An oil pump and a junction box stand on a robot carriage and need a housing against knocks and dust. This part is its front and one side.

Datum: the deck's top, at the middle of the front.
- Inside: a pump 147 mm wide over its lugs and 325 mm tall, centred 80 mm back, and a junction box whose lugs span 167 mm, reaching 245 mm back.
- A flat plate closes the other side, between the front and the back.
- A third piece forms top and back. Its top is 200 mm wide with the underside at 378.5 mm; its back wall's inner face lies at 288 mm. The inside of its bend is rounded by 2 mm.
- All three are welded into one hood that lifts off, and is then coated.
- No screws in this part: the back piece holds the hood down.
- 100 a year.

Three sides in one piece would be a U, 200 mm wide with legs 288 mm deep, and that hits the ram of our press brake. So this part has a single bend and the second side is welded in.

It is 1.5 mm steel, laser-cut and folded at 2 mm inside radius. The front is 200 mm wide, which leaves 15 mm beside the junction box's lugs. It is 378.5 mm high, so the top piece lies on its edge, and 53 mm stay free above the pump.

At the upper rear corner a small bevel clears the rounded bend of the top piece; a square corner would hold the two apart and spoil the weld. A 4 mm hole low at the rear hangs the hood in the powder booth. The front is closed. No cable, pipe or tool needs a way through it, as the cables leave at the back and the oil lines go down through the deck, and even an opening of 34 × 36 mm near the bottom would let in dust that the hood should keep out. Cut edges are broken by 0.3 mm for the hands that lift it.

CAD program (CadQuery, mm):

```python
"""Pump box."""

import math
import cadquery as cq

EDGE_BREAK = 0.3  # on cut edges: small pieces are tumbled, plates get a chamfer pass, and covers, trays and boxes are brushed
BOX_T = 1.5
BOX_R = 2
PUMP_BOX = (200, 288, 380)


def is_rim(e):
    """Whether an edge runs along the outline of the sheet, not across its thickness or along the bend."""
    at = e.Center()
    along_bend = e.geomType() == "LINE" and at.x < 10 - box[0] / 2 and at.y < 10
    return e.Length() > BOX_R and not along_bend


box = PUMP_BOX
left = -box[0] / 2
height = box[2] - BOX_T

wall = (
    cq.Workplane("XY")
    .polyline([
        (left, 0),
        (box[0] / 2, 0),
        (box[0] / 2, BOX_T),
        (left + BOX_T, BOX_T),
        (left + BOX_T, box[1]),
        (left, box[1]),
    ])
    .close()
    .extrude(height)
)
wall = wall.edges(cq.selectors.NearestToPointSelector((left, 0, height / 2))).fillet(BOX_R + BOX_T)
wall = wall.edges(cq.selectors.NearestToPointSelector((left + BOX_T, BOX_T, height / 2))).fillet(BOX_R)
wall = wall.edges(">Y and >Z").chamfer(BOX_R * math.sqrt(2))  # clears the lid's bend
wall = wall.edges().filter(is_rim).chamfer(EDGE_BREAK)

# hangs it in the powder booth
hole = cq.Workplane("YZ", origin=(left - 1, box[1] - 12, 12)).circle(4 / 2).extrude(BOX_T + 2)

result = wall.cut(hole)
```
